The drone's tail cone bolts to the fuselage, and this part closes the cone's front end and takes the bolts. All positions are from the centre of the joint, as (across, up).

- The mating face on the fuselage has clearance holes for four M5 bolts at (±50, ±50), and 6.3 mm holes for two 6 mm dowels at (±74, 0). The bolts come from the front, and nobody can reach behind this part with a spanner.
- Two connectors, each 10 mm wide and 22 high, sit at (±66, +25).
- The cone is 0.85 mm sheet, nearly round, 90 mm in outside radius at the joint. It narrows by 0.08 mm in radius per millimetre aft. This part is bonded inside it.
- Load: 70 N up or down on the tailplane, 770 mm behind the joint.

One per aircraft, 300 a year.

The tail load makes 70 x 0.77 = 54 N m at the joint. With bolt rows 100 mm apart, two bolts share 540 N, so each pulls 270 N.

I use 6 mm plywood, laser-cut. It bonds well to the sheet, and T-nuts driven in from behind give the bolts a captive thread. Their 15 mm flanges press the wood with about 2 MPa. The bolt holes are therefore 6.5 mm, for the T-nuts' barrels. The dowel holes are 6.1 mm, because the dowels are glued in here and slide in the other half.

The laser cuts a square edge while the cone tapers by 0.5 mm over the thickness. I size the outline to the narrower rear face, less a 0.1 mm glue line.

The connectors sit in pockets with 0.1 mm of play all round. The middle carries nothing, so a 104 mm opening takes out the weight. It leaves at least 10 mm of wood between itself and the pockets.

The part in CadQuery (millimetres):

```python
"""Cone former.

In the finished solid x runs across, y up and z forward. The origin lies at mid-thickness, 5 mm above the joint's centre.
"""

import math
import cadquery as cq

BOND = 0.1
DRAFT = 3
RIGHT, LEFT = -1, 1
SIDES = (LEFT, RIGHT)
NUT_HOLE = 6.5
CONE = ((-1000, 90, -96, 86, 2, 2), (-1845, 21, 4, 46, 2, 2))
CONE_WALL = 0.85
THICK_PLY = 6
CONE_X = -1003
JOINT_Z = -5
JOINT_BOLTS = [(side * 50, JOINT_Z + up * 50) for up in (1, -1) for side in SIDES]
JOINT_DOWELS = [(side * 74, JOINT_Z) for side in SIDES]
JOINT_PLUG, AERIAL_PLUG, JOINT_WINDOW = (-66, 20), (66, 20), 104
DOWEL_D = 6
PLUG_W = 22
PLUG_H = 10
PLUG_PLAY = 0.2


def tan(degrees):
    return math.tan(math.radians(degrees))


def spread(first, last, count):
    return [first + (last - first) * k / count for k in range(count + 1)]


def hull_sizes(x):
    """The row at x, on straight lines between the cone's two ends."""
    front, back = CONE
    t = (x - front[0]) / (back[0] - front[0])
    return [a + (b - a) * t for a, b in zip(front[1:], back[1:])]


def hull_surface(x, angle):
    half, bottom, top, above, below = hull_sizes(x)
    sin, cos = math.sin(math.radians(angle)), math.cos(math.radians(angle))
    n = above if cos > 0 else below
    r = (abs(sin) ** n + abs(cos) ** n) ** (-1 / n)
    y = half * r * sin
    return cq.Vector(x, y, (top + bottom) / 2 + ((top - bottom) / 2 - y * tan(DRAFT)) * r * cos)


def hull_normal(x, angle):
    along = hull_surface(x + 0.5, angle) - hull_surface(x - 0.5, angle)
    return along.cross(hull_surface(x, angle + 0.1) - hull_surface(x, angle - 0.1)).normalized()


def hull_point(x, angle, inset=0.0):
    """The point of the left side at x, so many degrees from the top and so far inside the skin."""
    normal = hull_normal(x, angle)
    way = cq.Vector(0, normal.y if 0 < angle < 180 else 0, normal.z)
    return hull_surface(x, angle) - way * (inset / way.dot(normal))


def hull_half(x, inset=0.0):
    return [hull_point(x, angle, inset) for angle in spread(0, 180, 24)]


def former_half(x, thickness):
    """The left half of the inside of the fuselage over a former's thickness, less the glue line, as (y, z)."""
    faces = [hull_half(x + way * thickness / 2, CONE_WALL + BOND) for way in SIDES]
    middle = (faces[0][0].z + faces[0][-1].z) / 2
    return [min(((p.y, p.z) for p in both), key=lambda p: math.hypot(p[0], p[1] - middle)) for both in zip(*faces)]


half = former_half(CONE_X, THICK_PLY)
other_half = [(-y, z) for y, z in half[::-1]]
steps = list(range(len(half)))

result = (
    cq.Workplane("XY")
    .spline(half, parameters=steps)
    .spline(other_half, parameters=steps)
    .close()
    .pushPoints([(0, JOINT_Z)])
    .circle(JOINT_WINDOW / 2)
    .pushPoints(JOINT_BOLTS)
    .circle(NUT_HOLE / 2)
    .pushPoints(JOINT_DOWELS)
    .circle((DOWEL_D + BOND) / 2)
    .pushPoints([JOINT_PLUG, AERIAL_PLUG])
    .rect(PLUG_H + PLUG_PLAY, PLUG_W + PLUG_PLAY)
    .extrude(THICK_PLY / 2, both=True)
)
```
